Twenty times a year we fit a lidar and a depth camera into a robot's head as one unit. This part joins them and fixes both to the head.

Datum is the middle of the lidar's top face, with f forward and z up. The lidar is 65 mm square, weighs 265 g, and hangs from four M3 threads in that face at x = ±24, f = ±18. Nothing may stand below it or close round its sides.

The camera, 72 g, has two M3 threads in its back at x = ±22.5, z = -16; its back lies at f = 52. The head has two posts with front faces at f = 50, and screw places at x = ±53, z = -16.

There is room to x = ±65 and up to z = 10. Loads are the two weights and the jolts of walking. The two sensors must keep their angle to each other.

Two flat faces at right angles, 2 mm between post and camera: that is a bent sheet. One bend in 2 mm aluminium does it, and the sheet's thickness fills the gap between the posts and the camera's back.

The upright strip is 116 mm wide and reaches from the bend to z = -25. It holds the camera in front and lies against the posts behind. The top leg runs back to f = -26, past the lidar's rear screws, and lies wholly above the lidar, so its sides stay free.

The lidar's weight acts 50 mm behind the posts: 0.265 x 9.81 x 0.05 = 0.13 N m. Over a strip 116 x 2 mm that is under 2 MPa, so even hard jolts leave the angle as it was.

5052 bends well at an inner radius of 2 mm. The nearest holes lie over 10 mm from the bend and stay round. All holes are laser-cut before bending.

The part in build123d (millimetres):

```python
"""Sensor carrier. The origin lies 139 below the middle of the lidar's top face; forward (f) is -y, and z is up."""

import math
from dataclasses import dataclass, replace
from build123d import *

FAR = 400  # beyond any piece
METRIC = {
    2: (0.4, 1.6, 2.4, 3.8, 4.4, 1.5),
    2.5: (0.45, 2.05, 2.9, 4.5, 5.2, 2),
    2.9: (1.1, 2.3, 3.4, 5.5, 6.2, 2),  # thread-forming, for plastics
    3: (0.5, 2.5, 3.4, 5.5, 6.2, 2.5),
    4: (0.7, 3.3, 4.5, 7, 7.6, 3),
    5: (0.8, 4.2, 5.5, 8.5, 9.4, 4),
    6: (1, 5, 6.6, 10, 11, 5),
}


def grid(us, vs):
    return tuple((u, v) for u in us for v in vs)


def disc(diameter, u=0, v=0):
    return Face(Wire.make_circle(diameter / 2, Plane((u, v, 0))))


def outline(*corners):
    """A polygon of corners (u, v), or (u, v, radius) where they are rounded."""
    points, turns = [Vector(c[0], c[1]) for c in corners], []
    for k, (corner, at) in enumerate(zip(corners, points)):
        back, on = (points[k - 1] - at).normalized(), (points[(k + 1) % len(points)] - at).normalized()
        if len(corner) < 3 or not corner[2]:
            turns.append((at,))
            continue
        radius, half = corner[2], math.acos(back.dot(on)) / 2
        crest = at + (back + on).normalized() * (radius / math.sin(half) - radius)
        turns.append((at + back * radius / math.tan(half), crest, at + on * radius / math.tan(half)))
    return closed(turns)


def closed(turns):
    """A face from corners and three-point arcs, joined by straight lines."""
    edges = []
    for turn, following in zip(turns, turns[1:] + turns[:1]):
        if len(turn) == 3:
            edges.append(Edge.make_three_point_arc(*turn))
        if (following[0] - turn[-1]).length > 1e-6:
            edges.append(Edge.make_line(turn[-1], following[0]))
    return Face(Wire(edges))


def across(axis, at=0):
    """The sketch plane across an axis: u, v are y, z across "x"; x, z across "y"; x, y across "z"."""
    if isinstance(axis, Plane):
        return axis.offset(at)
    return {"x": Plane.YZ, "y": Plane.XZ, "z": Plane.XY}[axis].offset(-at if axis == "y" else at)


def pad(axis, sketch, start=-FAR, end=FAR, mode=Mode.ADD):
    """Extrudes one sketch or several between two places on an axis."""
    run = across(axis, end).origin - across(axis, start).origin
    faces = [across(axis, start) * face for face in (sketch if isinstance(sketch, list) else [sketch])]
    extrude(faces, run.length, dir=run.normalized(), mode=mode)


def pocket(axis, sketch, start=-FAR, end=FAR):
    pad(axis, sketch, start, end, Mode.SUBTRACT)


def holes(axis, diameter, points, start=-FAR, end=FAR):
    pocket(axis, [disc(diameter, *point) for point in points], start, end)


@dataclass(frozen=True)
class Screws:
    """A pattern of screws across an axis. Their heads bear at head, and their threads begin at joint."""

    size: float
    length: float
    axis: object
    points: tuple
    head: float
    joint: float
    kind: str = "Cap"

    @property
    def way(self):
        return math.copysign(1, self.joint - self.head)

    @property
    def depth(self):
        """The tap goes one and a half pitches past the screw's tip."""
        return math.ceil(2 * (self.length - abs(self.joint - self.head) + 1.5 * METRIC[self.size][0])) / 2

    @property
    def piece(self):
        size = f"{self.size:g}x{self.length:g}"
        return f"Tapping screw {size}" if self.kind == "Tapping" else f"{self.kind} screw M{size}, thread lock"

    @property
    def outward(self):
        return (across(self.axis, self.head).origin - across(self.axis, self.joint).origin).normalized()

    def spots(self, at):
        return [across(self.axis, at).from_local_coords((u, v, 0)) for u, v in self.points]

    def threads(self):
        ends = zip(self.spots(self.joint), self.spots(self.joint + self.way * self.depth))
        return [{"male": False, "d": self.size, "pitch": METRIC[self.size][0], "from": list(a), "to": list(b)} for a, b in ends]

    def opposite(self, about=0):
        """The same pattern, put in from the other side."""
        return replace(self, head=2 * about - self.head, joint=2 * about - self.joint)


def clearance(screws, counterbore=0):
    _, _, clear, _, wide, _ = METRIC[screws.size]
    holes(screws.axis, clear, screws.points, screws.head, screws.joint + screws.way * 0.1)
    if counterbore:
        holes(screws.axis, wide, screws.points, screws.head, screws.head - screws.way * counterbore)


CAMERA_Z, LIDAR_TOP, CARRIER, CARRIER_Y = 123, 139, 2, -50  # the carrier is bent from 2 mm sheet
CAMERA_SCREWS = Screws(3, 5, "y", grid((-22.5, 22.5), [CAMERA_Z]), CARRIER_Y, CARRIER_Y - CARRIER)
LIDAR_SCREWS = Screws(3, 6, "z", grid((-24, 24), (-18, 18)), LIDAR_TOP + CARRIER, LIDAR_TOP)
CARRIER_SCREWS = Screws(2.9, 9.5, "y", grid((-53, 53), [CAMERA_Z]), CARRIER_Y - CARRIER, CARRIER_Y, "Tapping")

front, top = CARRIER_Y - CARRIER, LIDAR_TOP + CARRIER
with BuildPart() as carrier:
    pad("x", outline((front, 114), (CARRIER_Y, 114), (CARRIER_Y, LIDAR_TOP, CARRIER), (26, LIDAR_TOP), (26, top), (front, top, 2 * CARRIER)), -58, 58)
    for screws in CAMERA_SCREWS, LIDAR_SCREWS, CARRIER_SCREWS:
        clearance(screws)

result = carrier.part
```
